A sheet-metal box beside a rotary table's drive housing protects a servo motor and its terminals. This piece is the box's roof and outer end wall.

Heights (z) and depths (y, rearward) run from the tilt axis, x outward from the housing's end face.
- Front frame, floor and back wall fit inside it. Their outer edges lie at x = 174 mm, and frame and back wall reach up to z = 77 mm.
- The box begins at x = 1 mm, behind a 1 mm gasket on the housing's end face. It runs from y = −92 to 62 mm and down to z = −131 mm. Its rear corner beside the housing is a fold of 4 mm outside radius.
- Hatch in the end wall: 142 × 196 mm, centred at y = −14, z = −27. It needs a clear opening of 116 × 170 mm. Ten M5 screws on a 129 × 183 mm rectangle, three across and four down, pass into a tapped frame behind the wall.
- Flood coolant and chips fall on it daily.
- 200 a year, too few for press dies.

Coolant lands on the roof and runs over its outer edge, so roof and end wall are one sheet with a fold there instead of a weld seam. The sheet is 2 mm stainless 304, which stands wet chips without paint and is passivated once the box is welded. Laser cutting and one bend need no special dies.

- The roof measures 175 × 154 mm and the end wall 210 × 154 mm. They lie over the edges of frame, floor and back wall, which gives the welder a corner to follow on each.
- The hatch's opening is cut to the 116 × 170 mm asked for, with 4 mm corners. The wall that remains carries the hatch's gasket all round.
- The ten holes are 5.5 mm, for clearance only, because the threads are in the frame behind.
- One roof corner is rounded to 4 mm, to follow the back wall's fold.

The part in OpenSCAD (millimetres):

```openscad
// Box hood. y and z run from the tilt axis; x runs from the housing's inner face, 102 mm short of its end face.

$fn = 96;

SHEET = 2;
BEND_R = 2;
WINDOW_R = 4;
GASKET = 1;  // the screws squeeze the gaskets to 0.85
CLEAR = 5.5;  // M5 screws
HOUSING_T = 102;
HOUSING_W = 184;
HOUSING_SIDE = HOUSING_W / 2;
BOX_X1 = 278;
BOX_Z0 = -131;
BOX_Z1 = 79;
BOX_BACK = 62;
HOOD_X = HOUSING_T + GASKET;
FRAME_W = 13;
HATCH_AT = [-14, -27];
HATCH_W = 142;
HATCH_H = 196;
eps = 0.01;

function round_the_rim(w, h, inset, across, down) = [
    for (i = [0 : across], j = [0 : down])
        if (i == 0 || i == across || j == 0 || j == down)
            [(w - 2 * inset) * (i / across - 1 / 2), (h - 2 * inset) * (j / down - 1 / 2)]
];

HATCH_SCREWS = round_the_rim(HATCH_W, HATCH_H, FRAME_W / 2, 2, 3);

// x toward the back, y up
module on_hatch() {
    translate([BOX_X1, HATCH_AT[0], HATCH_AT[1]])
        rotate([90, 0, 90])
            children();
}

// The area within the angle, t below its outside, with the bend rounded by r.
module angle(t, r, over = 0) {
    hull() {
        translate([BOX_X1 - t - r, BOX_Z1 - t - r])
            circle(r);
        polygon([
            [HOOD_X - over, BOX_Z1 - t],
            [HOOD_X - over, BOX_Z0 - over],
            [BOX_X1 - t, BOX_Z0 - over]
        ]);
    }
}

// Section of the bent sheet.
module bent() {
    difference() {
        angle(0, BEND_R + SHEET);
        angle(SHEET, BEND_R, eps);
    }
}

// Rounds the top sheet's free corner at the back.
module corner_cutter(r) {
    translate([HOOD_X, BOX_BACK, BOX_Z1 - SHEET - eps])
        linear_extrude(SHEET + 2 * eps)
            difference() {
                translate([-eps, -r])
                    square(r + eps);
                translate([r, -r])
                    circle(r);
            }
}

module window() {
    offset(WINDOW_R)
        offset(delta = -WINDOW_R)
            square([HATCH_W - 2 * FRAME_W, HATCH_H - 2 * FRAME_W], center = true);
}

module hood() {
    difference() {
        translate([0, BOX_BACK, 0])
            rotate([90, 0, 0])
                linear_extrude(BOX_BACK + HOUSING_SIDE)
                    bent();

        corner_cutter(BEND_R + SHEET);

        on_hatch()
            translate([0, 0, -SHEET - eps])
                linear_extrude(SHEET + 2 * eps) {
                    window();
                    for (p = HATCH_SCREWS)
                        translate(p)
                            circle(d = CLEAR);
                }
    }
}

hood();
```
